A motor drive's circuit board is cooled through its underside by an aluminium cover. The two faces are rough and must not touch electrically. This part goes between them.

- The gap is 0.5 mm.
- The cover's flat land is 50 mm across, with a 19 mm hole in the middle; both edges are chamfered 0.3 mm. A rubber grommet, 18 mm across, hangs through from the board.
- Three countersinks, 7.1 mm across, break the land on a 43 mm circle, at 75°, 195° and 315°; their screw heads lie 0.2 mm below it. On the wrist drives, three slots for leads, 12 mm wide, also cut 3 mm into its rim, at 45°, 165° and 285°.
- Three M3 screws pass from board to cover on a 43 mm circle, at 15°, 108° and 252°.
- Beyond 50 mm across, solder pins stick out of the board and need free air.
- Thermal resistance: below 0.25 K/W.
- It has to survive being lifted off when a board is changed.
- 1,800 a year.

Filled silicone sheet fills the roughness and insulates. A glass cloth inside keeps it from tearing when a board is lifted. The pad has about 1,620 mm², of which the sunk screw heads take 120, a wrist cover's slots 70 and the land's chamfers 50, so about 1,380 mm² touches the cover there, and more on the other drives. At 2 W/m K and 0.5 mm, the resistance is then 0.0005 / (2 × 0.00138) = 0.18 K/W, inside the limit.

The outline follows the land: 50 mm outside, so it stays clear of the pins, and 19 mm inside, round the grommet.

The screws are the awkward detail. A closed 4 mm hole for each would leave a strip only 1.5 mm wide at the rim, which would tear. So I open each hole outward into a notch 4 mm wide. The three uneven angles also show at once how the pad goes on.

A steel-rule die cuts the whole outline in one stroke from strip.

CAD program (CadQuery, mm):

```python
"""Heat pad. Filled silicone sheet on glass cloth, 2 W/m K; it also insulates the board from the cover."""

import cadquery as cq

POST_CIRCLE = 43
READER_D = 50
REAR_EYE = 19
PAD_T, PAD_NOTCH = 0.5, 4  # heat pad between board and rear cover
BOARD_ANGLES = (15, 108, 252)  # its screws, which fit one way only

pad = cq.Workplane("XY").circle(READER_D / 2).circle(REAR_EYE / 2).extrude(PAD_T)

notch = (
    cq.Workplane("XY")
    .center(POST_CIRCLE / 2 + PAD_NOTCH, 0)
    .slot2D(3 * PAD_NOTCH, PAD_NOTCH)
    .extrude(PAD_T)
)
for a in BOARD_ANGLES:
    pad = pad.cut(notch.rotate((0, 0, 0), (0, 0, 1), a))

result = pad
```
